Lower half of the gearbox in a robot mop. It closes a well in which a sprung, wheeled turret turns above a wet pad. Datum: turret axis at the floor, z up, motor toward +y.

- Well: 36.5 mm inner radius, rim at z 37. Base posts at (±42, ±24), also z 37, for 2.6 mm screws.
- Shaft: 4 mm, on the axis, turns at 300 rpm and slides; 15 N sideways here.
- Spring round it: 11 mm outside, 9.7 inside, top end at z 42.6, up to 4.8 N.
- Travel stops: a rising washer at z 40.8, a descending gear hub at z 44.
- Upright gear pin, 3 mm, at y 26, foot at z 38.2; its gear starts at z 42.
- Gears 42.7 mm across: at y 0, down to z 41.7, and at y 26, above z 52.
- Motor at y 52: 24.2 mm across, 18.3 over flats facing ±y, z 22.5 to 47.5, terminals below.
- Cover: meets this half at z 45.5; screws at (±23, 52) and (0, -30).
- 100,000 a year.

One piece must be lid, bearing, spring seat and motor mount, all in line with each other. A single moulding does that, and acetal lets the shaft run in the case itself and hardly swells over the pad.

A 2 mm plate lies on the well's rim, with a short spigot inside it to centre the case and ears out to the four posts. Over the axis a dome rises to z 44. Its top holds a 4.15 mm bore, 3.2 mm long, or 2.6 mm between its lead-ins: 15 N over 4 × 2.6 mm is 1.4 MPa. The bore's two ends are the travel stops, so no extra parts are needed. The spring seats round the bearing under the dome's ceiling.

The pin is pressed 3.7 mm deep into a boss. The motor stands in a pocket below the plate, open for its terminals; four crush ribs on its flats hold the gear distance. Most walls are about 1.6 mm and drafted. The cover's bosses stand 1.2 mm above the joint, to locate it.

The part in FreeCAD (millimetres):

```python
"""Gear case. Lower half of the gearbox: lid of the well, seat of the spring, bearing of the shaft and pocket of the motor."""

import math
import FreeCAD as App
import Part
from FreeCAD import Vector

WALL = 2
THIN = 1.6  # inner walls
ROOT_R = 0.5  # inside corners
DRAFT = 1
FIT = 0.2  # play between mouldings
PILOT_D = 2.1
CLEAR_D = 2.9
BOSS_D = 5.8
TOWER_D = 9
SEAT_DEEP = 1.2  # a boss stands this deep in its collar
SHAFT_D = 4  # of the turret shaft and the axle
COLLAR = (6.2, 0.8)
PRESS = 0.04  # interference of a hub or pin
RUN_PLAY = 0.15  # in the greased bores
RUN_D = SHAFT_D + RUN_PLAY
NECK_TOP = 37
RISE = 2
WASHER_Z = NECK_TOP + COLLAR[1]
WASHER_T = 1
SPRING_Z = 31.7
DOME_R = 6
DOME_WALL = 1.4
DOME_TOP = 44
SPRING_L = DOME_TOP - DOME_WALL - SPRING_Z
MODULE = 0.8
PINION_TEETH = 13
WHEEL_TEETH = 52
CENTRES = MODULE * (PINION_TEETH + WHEEL_TEETH) / 2
GEAR_HUB_D = 6.4
WIDE_HUB_D = 7.4  # round a shaft's full diameter
LONG_PINION_Z = 42  # the double gear's foot; the shaft gear slides along its teeth
PIN = (3, 20)  # ISO 2338
PIN_Z = 38.2
WELL_R = 36.5
CASE_Z = 37
CASE_FLOOR = CASE_Z + WALL
CASE_SPLIT = 45.5
CASE_R = 23.2
CASE_MOTOR_R = 15
CASE_EAR_W = 14
MOTOR_Y = 2 * CENTRES
MOTOR_Z = 47.5  # its front face
MOTOR_D = 24.2
MOTOR_FLATS = 18.3
MOTOR_BODY = 25
MOTOR_TAB_X = 8
MOTOR_RIB_X = 5
MOTOR_RIB_D = 1.6
MOTOR_BOSS = (8, 2)


def mirrored(x, y):
    return [(x, y), (-x, y), (-x, -y), (x, -y)]


CASE_SCREWS = mirrored(42, 24)
COVER_SCREWS = [(-23, MOTOR_Y), (23, MOTOR_Y), (0, -30)]


def lean(height, angle=DRAFT):
    """What a drafted wall leans over that height."""
    return abs(height) * math.tan(math.radians(angle))


def at(points, z):
    return [Vector(x, y, z) for x, y in points]


def line(start, end):
    return Part.LineSegment(start, end).toShape()


def arc(start, middle, end):
    return Part.Arc(start, middle, end).toShape()


def section(corners):
    """A face in the XZ plane from (x, z) or (x, z, radius) corners; the last corner is sharp."""
    points = [Vector(c[0], 0, c[1]) for c in corners]
    edges = []
    end = points[-1]
    for i, c in enumerate(corners):
        corner = points[i]
        if len(c) > 2:
            back = (points[i - 1] - corner).normalize()
            ahead = (points[i + 1] - corner).normalize()
            half = back.getAngle(ahead) / 2
            reach = c[2] / math.tan(half)
            middle = corner + (back + ahead).normalize() * (c[2] / math.sin(half) - c[2])
            start, stop = corner + back * reach, corner + ahead * reach
            edges += [line(end, start), arc(start, middle, stop)]
            end = stop
        else:
            edges.append(line(end, corner))
            end = corner
    return Part.Face(Part.Wire(edges))


def turned(corners):
    """A section revolved about z."""
    return section(corners).revolve(Vector(0, 0, 0), Vector(0, 0, 1), 360)


def post(d, height):
    """A drafted boss of diameter d at z = 0, with a fillet round its root and a foot sunk in the wall."""
    r, foot = d / 2, d / 2 + ROOT_R + 0.1
    return turned([(0, -0.3), (foot, -0.3), (foot, 0), (r, 0, ROOT_R), (r - lean(height), height), (0, height)])


def boss(height, d=BOSS_D):
    """A screw boss that measures d at its tip."""
    return post(d + 2 * lean(height), height)


def bore(d, depth, draft=0):
    """A hole with a lead-in, from z = 0 down; it measures d at half its depth."""
    lead, slant = 0.3, lean(depth, draft) / 2
    return turned([(0, 0), (d / 2 + slant + lead, 0), (d / 2 + slant, -lead), (d / 2 - slant, -depth), (0, -depth)])


def pilot(depth):
    """The drafted hole in which a screw cuts its thread."""
    return bore(PILOT_D, depth, 0.6)


def polar(r, angle):
    return r * math.cos(angle), r * math.sin(angle)


def shaft_hole(d, low, high):
    """A bore with a lead-in at both ends."""
    r = d / 2
    return turned([(0, low), (r + 0.25, low), (r, low + 0.3), (r, high - 0.3), (r + 0.25, high), (0, high)])


def case_outline(grow, z):
    """The room round the two wheels and the motor's pinion."""
    big, small = CASE_R + grow, CASE_MOTOR_R + grow
    slant = math.asin((big - small) / CENTRES)
    (ax, ay), (bx, by) = polar(big, slant), polar(small, slant)
    mx, my = polar(big, slant / 2)
    right = at([(big, 0), (big, CENTRES), (mx, CENTRES + my), (ax, CENTRES + ay), (bx, MOTOR_Y + by)], z)
    left = [Vector(-p.x, p.y, z) for p in right]
    return Part.Wire([
        arc(left[0], Vector(0, -big, z), right[0]),
        line(right[0], right[1]),
        arc(right[1], right[2], right[3]),
        line(right[3], right[4]),
        arc(right[4], Vector(0, MOTOR_Y + small, z), left[4]),
        line(left[4], left[3]),
        arc(left[3], left[2], left[1]),
        line(left[1], left[0]),
    ])


def can_outline(grow, z):
    """The motor's section: a circle with two flats."""
    r, y = MOTOR_D / 2 + grow, MOTOR_FLATS / 2 + grow
    x = math.sqrt(r**2 - y**2)
    a, b, c, d = at([(x, -y), (x, y), (-x, y), (-x, -y)], z)
    return Part.Wire([arc(a, Vector(r, 0, z), b), line(b, c), arc(c, Vector(-r, 0, z), d), line(d, a)])


def drafted(outline, grow, z, height, angle=DRAFT):
    """A solid on an outline at z that narrows upwards, or downwards if the height is negative."""
    return Part.makeLoft([outline(grow, z), outline(grow - lean(height, angle), z + height)], True, True)


def slot(length, width):
    """A drafted slot-shaped piece of the plate; the length is between the centres of its ends."""
    def outline(r, z):
        x = length / 2
        a, b, c, d = at([(x, -r), (x, r), (-x, r), (-x, -r)], z)
        return Part.Wire([arc(a, Vector(x + r, 0, z), b), line(b, c), arc(c, Vector(-x - r, 0, z), d), line(d, a)])

    return drafted(outline, width / 2, CASE_Z, WALL)


seat = MOTOR_Z - MOTOR_BODY
slack = 0.05 + lean(CASE_FLOOR - seat, 0.6)

# Plate with its ears
plate_r = WELL_R + THIN
case = Part.makeCone(plate_r, plate_r - lean(WALL), WALL, Vector(0, 0, CASE_Z))
pieces = [drafted(case_outline, WALL + 0.5, CASE_Z, WALL)]
for x, y in CASE_SCREWS:
    ear = slot(0.4 * math.hypot(x, y), CASE_EAR_W)
    ear = ear.rotated(Vector(0, 0, 0), Vector(0, 0, 1), math.degrees(math.atan2(y, x)))
    pieces.append(ear.translated(Vector(0.8 * x, 0.8 * y, 0)))
pieces.append(slot(2 * COVER_SCREWS[1][0], TOWER_D).translated(Vector(0, MOTOR_Y, 0)))
case = case.multiFuse(pieces).removeSplitter()

# Wall
wall_h = CASE_SPLIT - CASE_FLOOR
case = case.fuse(drafted(case_outline, THIN + lean(wall_h), CASE_FLOOR, wall_h)).removeSplitter()
room = drafted(case_outline, 0, CASE_SPLIT, -wall_h)
room = room.makeFillet(ROOT_R, [e for e in room.Edges if e.CenterOfMass.z < CASE_FLOOR + 0.01])
case = case.cut(room)

# Spigot in the well
spigot = turned([(WELL_R - THIN, CASE_Z), (WELL_R - FIT, CASE_Z), (WELL_R - FIT, CASE_Z - 1), (WELL_R - 0.6, CASE_Z - 1.4), (WELL_R - THIN, CASE_Z - 1.4)])
case = case.fuse(spigot).removeSplitter()

# Pocket of the motor, open for its terminals
motor = Vector(0, MOTOR_Y, 0)
case = case.fuse(drafted(can_outline, slack + THIN, CASE_Z, seat - THIN - CASE_Z, 0.6).translated(motor)).removeSplitter()
case = case.cut(drafted(can_outline, slack, CASE_FLOOR, seat - CASE_FLOOR, 0.6).translated(motor))
length, width = 2 * MOTOR_TAB_X + 4, MOTOR_BOSS[0] + 1
opening = Part.makeBox(length, width, THIN, Vector(-length / 2, MOTOR_Y - width / 2, seat - THIN))
opening = opening.makeFillet(2, [e for e in opening.Edges if e.BoundBox.ZLength > THIN / 2])
case = case.cut(opening)

# Crush ribs on the can's flats keep the pinion in mesh
r, high = MOTOR_RIB_D / 2, CASE_FLOOR - seat
rib = turned([(0, 0), (r, 0), (r, high - 1.5), (r / 2, high), (0, high)])
ribs = [rib.translated(Vector(x, MOTOR_Y + y, seat)) for x, y in mirrored(MOTOR_RIB_X, MOTOR_FLATS / 2 + r - PRESS)]
case = case.multiFuse(ribs).removeSplitter()

# Dome over the spring, with the shaft's lower bearing, whose ends stop the turret's travel
ceiling, foot, hub = SPRING_Z + SPRING_L, WASHER_Z + WASHER_T + RISE, WIDE_HUB_D / 2
dome = boss(DOME_TOP - CASE_FLOOR, 2 * (DOME_R + DOME_WALL)).translated(Vector(0, 0, CASE_FLOOR))
case = case.fuse(dome).removeSplitter()
case = case.cut(turned([(0, CASE_Z), (DOME_R + 0.6, CASE_Z), (DOME_R + lean(ceiling - CASE_Z), CASE_Z + 0.5), (DOME_R, ceiling, 0.3),
                        (hub + 0.1, ceiling, ROOT_R), (hub, foot), (0, foot)]))
case = case.cut(shaft_hole(RUN_D, foot, DOME_TOP))

# Seat of the gear's pin
pin_seat = LONG_PINION_Z - 0.1
case = case.fuse(post(GEAR_HUB_D + 0.4, pin_seat - CASE_FLOOR).translated(Vector(0, CENTRES, CASE_FLOOR))).removeSplitter()
case = case.cut(bore(PIN[0] - PRESS, pin_seat - PIN_Z).translated(Vector(0, CENTRES, pin_seat)))

# Bosses for the cover, holes for the base
boss_h = CASE_SPLIT + SEAT_DEEP - CASE_FLOOR
case = case.multiFuse([boss(boss_h).translated(p) for p in at(COVER_SCREWS, CASE_FLOOR)]).removeSplitter()
for p in at(COVER_SCREWS, CASE_FLOOR + boss_h):
    case = case.cut(pilot(boss_h).translated(p))
for p in at(CASE_SCREWS, CASE_Z):
    case = case.cut(Part.makeCylinder(CLEAR_D / 2, WALL, p))

result = case.removeSplitter()
Part.show(result)
```
